This piece joins a gearbox shaft to the plate sprocket that drives a mower's track, at up to 170 N m in both directions. Take the shaft's shoulder as the datum. From there the shaft is 25 mm in diameter, with an 8 × 7 × 45 mm key centred 30 mm out, and a washer under the shaft's nut clamps at 60 mm. The sprocket is 10 mm thick with its middle at 40 mm. It has a 45.3 mm bore and four 11 mm holes on a 72 mm circle, and its lightening slots begin 51 mm from the axis. Mud and water reach everything. We need 800 a year.

Torque comes in through one key, so the key's flank decides the material. 170 N m at 12.5 mm radius is 13.6 kN. Over 37 mm of straight key and 3 mm of height that is 122 MPa, which C45 carries without hardening.

The hub is turned from a billet, 60 mm long to fill the space between shoulder and washer. Its 45 mm barrel centres the sprocket. A 95 mm flange, 9 mm thick, starts at 45 mm and backs the plate's outer face, ending short of the slots. Four 11 mm holes take M10 bolts, each with 170 ÷ 0.036 ÷ 4 = 1.2 kN to pass on.

The keyway is broached right through, 8 mm wide and 15.8 mm from the axis. Zinc plating protects the hub from mud and water.

CAD program (FreeCAD, mm):

```python
"""Sprocket hub. z = 0 is the middle of the sprocket, 40 mm out from the shaft's shoulder; +z points to the shaft's nut."""

import math
import FreeCAD as App
import Part
from FreeCAD import Vector


def polar(r, degrees):
    return r * math.cos(math.radians(degrees)), r * math.sin(math.radians(degrees))


SPROCKET_T = 10
SPROCKET_BOLTS = [polar(36, 70 + 90 * k) for k in range(4)]
HUB_D = 45
HUB_FLANGE_D = 95
HUB_FLANGE_T = 9
HUB_Z = (-40, 20)
SHAFT_D = 25
KEY_W = 8
KEYWAY_TO = 15.8


def upright(d, x, y, z):
    """A cylinder along z."""
    return Part.makeCylinder(d / 2, z[1] - z[0], Vector(x, y, z[0]))


def turned(profile):
    """A body of revolution about z through corners (r, z)."""
    points = [Vector(r, 0, z) for r, z in profile]
    face = Part.Face(Part.makePolygon(points + points[:1]))
    return face.revolve(Vector(0, 0, 0), Vector(0, 0, 1), 360)


def sprocket_hub_profile():
    r, flange, bore, (z0, z1), z = HUB_D / 2, HUB_FLANGE_D / 2, SHAFT_D / 2, HUB_Z, SPROCKET_T / 2
    return [(bore + 0.5, z0), (r - 1, z0), (r, z0 + 1), (r, z), (flange - 0.5, z), (flange, z + 0.5), (flange, z + HUB_FLANGE_T - 0.5),
            (flange - 0.5, z + HUB_FLANGE_T),
            (r - 2, z + HUB_FLANGE_T), (r - 2, z1 - 1), (r - 3, z1), (bore + 0.5, z1), (bore, z1 - 0.5), (bore, z0 + 0.5)]


hub = turned(sprocket_hub_profile())
for x, y in SPROCKET_BOLTS:
    hub = hub.cut(upright(11, x, y, HUB_Z))
keyway = Part.makeBox(KEYWAY_TO, KEY_W, HUB_Z[1] - HUB_Z[0], Vector(0, -KEY_W / 2, HUB_Z[0]))
hub = hub.cut(keyway)

result = hub.removeSplitter()
Part.show(result)
```
